- Holds the electronics at the rear of a hollow robot joint, takes their heat to the housing, and steadies the output tube.
- Datum: the brake's rear face, rearward positive, mm; angles about the axis.
- Housing pocket: 40.04. Brake: 40 across, held together with this part by four M1.6 x 14 screws on a 36 circle at 45 degrees; heads seat at 3.9.
- Spinning magnet ring: 30.2 across, up to 3.0.
- Sensor board: front face at 4.7, 1 thick, 31.8 across, with a flat 15.5 off the axis at 270 degrees that clears the motor plug; two M1.6 x 3 screws and a seven-pin header, 11.9 off the axis at 90, 270 and 180 degrees.
- Tube's bush: 17.26 diameter before it is pressed into its 17.2 seat, 5.7 to 7.7.
- Drive board: front face at 8.1, 42 across; three M1.6 screws on 36 at 90, 210 and 330 degrees. A heat pad 0.5 thick goes under it.
- Motor plug: 14 x 2.6, centred 17 off the axis at 270 degrees; its ears, 17 wide, lie on the brake side of the datum and must be trapped.
- 3000 a year.

The part is a shallow cup with its mouth on the brake, turned from 6061-T6 for heat flow and for a true seat for the bush. The slots are then milled.

Its outside, 40, pilots in the housing and passes the heat on. The rim, 32 inside, clears the magnet ring by 0.9. The sensor board screws up against the floor at 5.7.

On the other side the pad's bed lies at 7.7. Three bosses rise to 8.1 for the drive board's screws, so the pad is always squeezed from 0.5 to 0.4. The sensor board's 3 mm screws end level with the bed.

A notch 14.4 wide lets the motor plug through. The rim beside it overlaps the plug's ears by 1.3 each side and traps them. A slot of 12 x 3.5 passes the header.

The screw heads sink into the 4 mm rim, which leaves only 0.35 mm beside each counterbore. That is the thinnest place.

CAD program (build123d, mm):

```python
"""Board carrier S."""

import math
from functools import cache
from types import SimpleNamespace as Sizes
from build123d import *

THREAD = {1.6: Sizes(pitch=0.35, clear=1.8, sink=3.3, head=3, key=1.5, pan=(3.2, 1.3)),  # ISO metric, socket and pan heads
          2: Sizes(pitch=0.4, clear=2.2, sink=4.2, head=3.8, key=1.5, pan=(4, 1.6)),
          2.5: Sizes(pitch=0.45, clear=2.7, sink=4.9, head=4.5, key=2, pan=(5, 2.1)),
          3: Sizes(pitch=0.5, clear=3.4, sink=6, head=5.5, key=2.5, pan=(5.6, 2.4))}
EDGE = 0.3
BEARING = {"6703": Sizes(bore=17, od=23, width=4, ring=2.2, flange=(24.5, 0.8)), "6705": Sizes(bore=25, od=32, width=4, ring=2.2, flange=(34, 1)),
           "6707": Sizes(bore=35, od=44, width=5, ring=2.2), "6805": Sizes(bore=25, od=37, width=7, ring=3.2, flange=(40, 1.5)),
           "6807": Sizes(bore=35, od=47, width=7, ring=3.2, flange=(50, 1.5))}
CLASS = {
    "S": Sizes(bore=12, tube=14, nose=16.5, flats=15.9, bearing="6703", washer=(0.2, 1.6, 2.4, 11), seal=3, seal_od=23, od=40, pcd=36, screw=1.6, stack_screw=14,
               brake=7, disc=30.5, coil=(23.4, 29), spring=(2.6, 0.3), rim=32, hub=15.2, magnets=(24.4, 26.2, 30.2), tracks=(9.4, 11.5, 14), pairs=15, spanner=1.5, board=42,
               plug=(14, 2.6), pad_y=17, pad_x=(2.4, 4.4, 5.9), wire=(1, 0.6), socket=(8, 4.4), socket_r=16, amps=5, peak=2.5),
    "M": Sizes(bore=19, tube=21, nose=24, flats=23.3, bearing="6705", washer=(0.3, 2, 2.6, 20), seal=4, seal_od=32, od=56, pcd=51, screw=2, stack_screw=16,
               brake=8.5, disc=43, coil=(33, 41.5), spring=(2.6, 0.45), rim=46, hub=22.5, magnets=(34.5, 39, 43), tracks=(13.3, 16.2, 20.5), pairs=21, spanner=2, board=57,
               plug=(19.6, 3.6), pad_y=23.8, pad_x=(3.6, 6.4, 8.2), wire=(1.8, 0.8), socket=(13, 5.5), socket_r=22.5, amps=20, peak=18.5),
    "L": Sizes(bore=28, tube=30, nose=34, flats=33, bearing="6707", washer=(0.4, 2.8, 2.7, 27), seal=4, seal_od=45, od=77, pcd=70, screw=2.5, stack_screw=16,
               brake=9.5, disc=62, coil=(45, 57), spring=(3.2, 0.55), rim=64, hub=32, magnets=(47, 55, 61), tracks=(18.5, 22.2, 29), pairs=29, spanner=3, board=77,
               plug=(24.4, 4.2), pad_y=34, pad_x=(5, 8.6, 10.6), wire=(2.2, 0.8), socket=(15, 6), socket_r=31, amps=30, peak=27)}
CORNERS = [45, 135, 225, 315]
WEB = 3.2
FLOOR = 5.7
PAD = 7.7
DRIVE_BOARD = 8.1
REAR = 13.5
BOARD_SCREWS = [90, 210, 330]
SENSOR_SCREWS = [90, 270]
BUSH_WALL = 1
HEADER_SLOT = (12, 3.5)
PLUG_PLAY = 0.4
for c in CLASS.values():
    front = BEARING[c.bearing]
    c.journal, c.seat, c.width = front.bore, front.od, front.width
    c.shaft_bore, c.hole, c.bush = c.tube + 0.5, c.hub + 0.5, c.hub + 2 * BUSH_WALL
    c.notch = (c.plug[0] + PLUG_PLAY, c.pad_y - (c.plug[1] + PLUG_PLAY) / 2)  # width and floor
    c.middle = round((c.hole + c.rim) / 4, 1)  # radius of the header and of the encoder board's screws
    c.stack_seat = c.stack_screw - c.brake - (WEB - 0.1)


def polar(radius, angle):
    return radius * math.cos(math.radians(angle)), radius * math.sin(math.radians(angle))


def rearward(pcd, angles, z):
    """Places on a bolt circle of a face that looks to the rear."""
    return [Pos(*polar(pcd / 2, a), z) for a in angles]


def contour(corners):
    """(radius, z) of a turned outline from its corners (diameter, z) or (diameter, z, chamfer)."""
    plain, points = [Vector(p[0] / 2, p[1]) for p in corners], []
    for k, corner in enumerate(corners):
        beside = (plain[k - 1], plain[(k + 1) % len(plain)])
        points += [plain[k] + (p - plain[k]).normalized() * corner[2] for p in beside] if len(corner) > 2 else [plain[k]]
    return [(p.X, p.Y) for p in points]


def section(corners):
    with BuildSketch(Plane.XZ) as sketch:
        with BuildLine():
            Polyline(contour(corners), close=True)
        make_face()
    return sketch.sketch


def wire_notch(c, wider=0):
    """The way of the leads and their plug past brake and carrier."""
    with BuildSketch() as sketch:
        with Locations((0, -c.notch[1] - 10)):
            RectangleRounded(c.notch[0] + 2 * wider, 20, 0.2 if wider else 1.6)
    return sketch.sketch


def carrier_corners(cls):
    c = CLASS[cls]
    return [(c.rim, 0, EDGE), (c.od, 0, EDGE), (c.od, DRIVE_BOARD, EDGE), (c.bush, DRIVE_BOARD, DRIVE_BOARD - PAD + 0.2), (c.bush, FLOOR, 0.1), (c.rim, FLOOR)]


@cache
def make_board_carrier(cls):
    c, screw = CLASS[cls], THREAD[CLASS[cls].screw]
    with BuildPart() as carrier:
        revolve(section(carrier_corners(cls)), Axis.Z)
        with BuildSketch(Plane.XY.offset(PAD)):  # the pad's bed leaves three bosses, over which the drive board has no copper
            Circle(c.od)
            with Locations(rearward(c.pcd, BOARD_SCREWS, 0)):
                Circle(screw.pan[0] / 2, mode=Mode.SUBTRACT)
        extrude(amount=DRIVE_BOARD - PAD, mode=Mode.SUBTRACT)
        extrude(wire_notch(c), amount=REAR, mode=Mode.SUBTRACT)
        with BuildSketch():  # the wall is open for the notch's whole width
            Rectangle(c.notch[0], c.od, align=(Align.CENTER, Align.MAX))
        extrude(amount=FLOOR, mode=Mode.SUBTRACT)
        with BuildSketch():
            with Locations((-c.middle, 0)):
                SlotOverall(*HEADER_SLOT, rotation=90)
        extrude(amount=REAR, mode=Mode.SUBTRACT)
        with Locations(rearward(c.pcd, CORNERS, DRIVE_BOARD)):
            CounterBoreHole(screw.clear / 2, screw.sink / 2, DRIVE_BOARD - c.stack_seat)
        with Locations(rearward(c.pcd, BOARD_SCREWS, DRIVE_BOARD)):
            Hole(c.screw / 2)
        with Locations(rearward(2 * c.middle, SENSOR_SCREWS, PAD)):
            Hole(1.6 / 2)
    return carrier.part


result = make_board_carrier('S')
```
